- The top of a control cabinet that must keep building dust out of its electronics.
- Beneath it: a shell folded from 2 mm sheet steel, 724 wide and 435 deep outside, with 4 mm outer corner radii and a plain top edge. A door sill joins the roof's underside along the front.
- Two steel angle rails, 0.6 kg each, are screwed on top and must come off again. Each has two M5 screws, 65 and 360 mm from the back, 20 mm in from the cabinet's side.
- Once the cabinet is closed, nobody can hold a nut inside.
- Loads: the rails and a leaning hand.
- 20 a year.

Dust sealing decides the joint. The roof lies on the shell's top edge and is welded to it, which leaves no gasket to age. For that it must match the shell: 724 x 435 mm, with 4 mm corners that follow the folds. DC01 of 2 mm, the shell's own thickness, welds evenly to it and is coated with it.

It stays a flat laser-cut sheet. The shell and sill support its edges, so it needs no rims.

The rails are the only thing to fasten. An M5 thread cut in 2 mm sheet has only two and a half turns, and loose nuts cannot be held. The four holes are therefore 6.4 mm, for clinch nuts pressed in from below. Nut and screw then close each hole.

The part in CadQuery (millimetres):

```python
"""Cabinet roof. Its back edge lies at x = 355, its middle at y = 0 and its underside at z = 0."""

import cadquery as cq


def grid(xs, ys):
    return [(x, y) for x in xs for y in ys]


def both(*values):
    return [side * v for v in values for side in (-1, 1)]


CLINCH = {5: (6.4, 8.7, 2), 6: (8.7, 11, 4)}  # self-clinching nuts: shank, body, height
CAB_BACK = 355
CAB_FRONT = 790
CAB_HALF = 362
CAB_T = 2


def rail_screws():
    return grid((420, 715), both(CAB_HALF - 20))


roof = (
    cq.Workplane("XY")
    .moveTo((CAB_BACK + CAB_FRONT) / 2, 0)
    .rect(CAB_FRONT - CAB_BACK, 2 * CAB_HALF)
    .extrude(CAB_T)
    .edges("|Z")
    .fillet(4)
)
roof = (
    roof.copyWorkplane(cq.Workplane("XY", origin=(0, 0, CAB_T)))
    .pushPoints(rail_screws())
    .hole(CLINCH[5][0])
)

result = roof
```
